In a truck gearbox's gear lock, a small pin slides in a 4.1 mm hole straight across a 22 mm shift bar, where a groove narrows the bar to 16 mm. It passes a 3 mm push from a locking pin on one side to a valve-blocking pin on the other; at rest, the blocking pin touches the groove's floor, 8 mm from the bar's axis, and the locking pin's end stands 11 mm from the axis on the opposite side. The bar also slides 13 mm lengthwise in a 22 mm bore and carries this pin along without catching, in oil. If the valve is in the way, a driver's hard push puts up to 490 N on the pin's ends, and 1,500 are made a year.

The two resting pins set the length: 8 + 11 = 19 mm, so the push passes on without lost motion. That is 3 mm less than the bore, so the pin can travel with the bar.

A diameter of 4 mm leaves 0.1 mm of play in the hole. Both ends taper over 1 mm to a 2 mm face, which helps them past the edges of the cross bores as the bar slides.

At 490 N the body sees 39 MPa and the small end faces 156 MPa. Those faces are also struck and rubbed at every gear change, so the pin is 16MnCr5, turned from bar, carburized and ground centreless.

The model, in FreeCAD:

```python
"""Through pin."""

import FreeCAD as App
import Part
from FreeCAD import Vector

BAR_D = 22
LOCK_LIFT = 3

THROUGH_PIN = 4, BAR_D - LOCK_LIFT

pin = Part.makeCylinder(THROUGH_PIN[0] / 2, THROUGH_PIN[1])
rims = [e for e in pin.Edges if isinstance(e.Curve, Part.Circle)]
result = pin.makeChamfer(1, rims)

Part.show(result)
```
